A glider tilts by driving its battery along a square tube. This part is the gear housing that rides on the battery. From the wheel's axis x runs aft; y is to starboard of the tube's centre, z up from the hull's axis.

- Wheel shaft: along y at x 0, z 30, in a 608 bearing (22 × 7) here and a smaller one in a cover that closes the housing at y 45.
- Worm wheel: 42 mm across, 8 wide, centred at y 33.
- Worm: along x at y 33, z 57, in two 626 bearings (19 × 6).
- Output gear: 40 mm pitch diameter, overhung at y 11, with a peak of 400 N from a fixed rack.
- The battery's end plate lies at x 31, the motor's plate at x −31.
- The gear must return to the same mesh after removal.
- Room: the tube's side is at y 19.05, the hull's ribs at 97 mm radius. The motor, 22 mm across, runs aft from its plate past the housing, at y 9, z 75.
- Dry, greased; 40 a year.

The overhung gear sets the layout. With bearings centred at y 24.5 and 47.5, the rack's 400 N loads the inner one with 400 × 36.5 / 23 = 635 N, and the worm adds about 250; with the side forces of both meshes that makes some 920 N. So the 608 sits as close to the tube as it can. A boss only 1 mm high carries its stop lip and still clears the tube by 0.95 mm.

I mill the housing from 6061, since 40 a year don't pay for a casting. A 46 mm room for the wheel and the bearing seat are cut from the cover side in one setting. The worm's 19 mm bore runs straight through, so both its bearings are in line, and it breaks into the wheel room where the teeth meet.

An 8 mm foot extends above and below the body for four M4 screws. Two 3 mm pins in it bring the gear back to its mesh. The foot's upper outer corner is trimmed to a 95.5 mm radius, 1.5 mm inside the ribs.

The model, in FreeCAD:

```python
"""Drive base."""

import math
import FreeCAD as App
import Part
from FreeCAD import Vector


def pair(u, v):
    return [(u, v), (-u, v)]


CARRIAGE_R = 95.5
WHEEL_FACE = 8
BASE_HALF = 31
BASE_Y = 21
COVER_Y = 45
BASE_Z = (2, 75)
FOOT_T = 8
WHEEL_Z = 30
WORM_AT = (33, 57)
WHEEL_FLOOR_Y = WORM_AT[0] - WHEEL_FACE / 2 - 1
OUTPUT_BEARING_D, OUTPUT_BEARING_W = 22, 7  # bearing 608, beside the overhung output gear
BEARING_BOSS_D, BEARING_LIP_D, BEARING_LIP_T = 28, 19, 1  # its outer ring stops on a lip in a boss of the drive base
BEARING_BOSS_Y = WHEEL_FLOOR_Y - OUTPUT_BEARING_W - BEARING_LIP_T
COVER_SCREWS = pair(26, 7) + pair(26, 36) + pair(26, 71)
FOOT_Z = (-5, 82)
FOOT_SCREWS, FOOT_PINS = [(y, z) for y in (27, 39) for z in FOOT_Z], [(33, z) for z in FOOT_Z]
MOTOR_PLATE_SCREWS = [(26, 43.5), (40, 43.5), (26, 70)]
PITCHES = {2: 0.4, 3: 0.5, 4: 0.7, 5: 0.8, 6: 1, 8: 1.25, 10: 1.5, 12: 1.75, 16: 2}
CLEAR = {2: 2.4, 3: 3.4, 4: 4.5, 5: 5.5, 6: 6.6, 8: 8.5}
AFT = Vector(1, 0, 0)
FORE = Vector(-1, 0, 0)
STARBOARD = Vector(0, 1, 0)
PX = AFT
NX = FORE
PY = STARBOARD


def chamfer_mouth(body, spots, out, d, lead):
    """Conical lead at the mouth of a hole."""
    for spot in spots:
        body = body.cut(Part.makeCone(d / 2 + lead, d / 2, lead, Vector(*spot), -out))
    return body


def bore(body, spots, out, d, depth, lead=0):
    """Flat-bottomed or through holes in a face that looks along out."""
    for spot in spots:
        body = body.cut(Part.makeCylinder(d / 2, depth, Vector(*spot), -out))
    return chamfer_mouth(body, spots, out, d, lead) if lead else body


def drill(body, spots, out, d, depth):
    tip = d / 2 / math.tan(math.radians(59))
    for spot in spots:
        body = body.cut(Part.makeCylinder(d / 2, depth, Vector(*spot), -out))
        body = body.cut(Part.makeCone(d / 2, 0, tip, Vector(*spot) - out * depth, -out))
    return body


def tap(body, spots, out, d, depth):
    """Blind threads, drilled three pitches deeper."""
    body = drill(body, spots, out, d - PITCHES[d], depth + 3 * PITCHES[d])
    return bore(body, spots, out, d, depth)


low, high = BASE_Z
side = [
    (-BASE_HALF, low),
    (BASE_HALF - FOOT_T, low),
    (BASE_HALF - FOOT_T, low - 12),
    (BASE_HALF, low - 12),
    (BASE_HALF, high + 12),
    (BASE_HALF - FOOT_T, high + 12),
    (BASE_HALF - FOOT_T, high),
    (-BASE_HALF, high),
]
outline = Part.makePolygon([Vector(x, BASE_Y, z) for x, z in side + side[:1]])
base = Part.Face(outline).extrude(Vector(0, COVER_Y - BASE_Y, 0))
corners = [
    e for e in base.Edges
    if abs(e.CenterOfMass.x - BASE_HALF + FOOT_T) < 0.1 and low - 1 < e.CenterOfMass.z < high + 1
]
base = base.makeFillet(3.3, corners)

boss = Part.makeCylinder(BEARING_BOSS_D / 2, BASE_Y - BEARING_BOSS_Y, Vector(0, BEARING_BOSS_Y, WHEEL_Z), PY)
base = base.fuse(boss).removeSplitter()
base = base.common(Part.makeCylinder(CARRIAGE_R, 4 * BASE_HALF, Vector(-2 * BASE_HALF, 0, 0), PX))

base = bore(base, [(0, COVER_Y, WHEEL_Z)], PY, 46, COVER_Y - WHEEL_FLOOR_Y)
base = bore(base, [(0, WHEEL_FLOOR_Y, WHEEL_Z)], PY, OUTPUT_BEARING_D, OUTPUT_BEARING_W, lead=0.3)  # bearing 608
base = bore(base, [(0, WHEEL_FLOOR_Y, WHEEL_Z)], PY, BEARING_LIP_D, WHEEL_FLOOR_Y - BEARING_BOSS_Y)
base = bore(base, [(BASE_HALF, *WORM_AT)], PX, 19, 2 * BASE_HALF, lead=0.3)  # bearings 626
base = chamfer_mouth(base, [(-BASE_HALF, *WORM_AT)], NX, 19, 0.3)
base = tap(base, [(x, COVER_Y, z) for x, z in COVER_SCREWS], PY, 3, 9)
base = bore(base, [(BASE_HALF, y, z) for y, z in FOOT_SCREWS], PX, CLEAR[4], FOOT_T)
base = bore(base, [(BASE_HALF, y, z) for y, z in FOOT_PINS], PX, 3, FOOT_T)
base = tap(base, [(-BASE_HALF, y, z) for y, z in MOTOR_PLATE_SCREWS], NX, 3, 6)

result = base
Part.show(result)
```
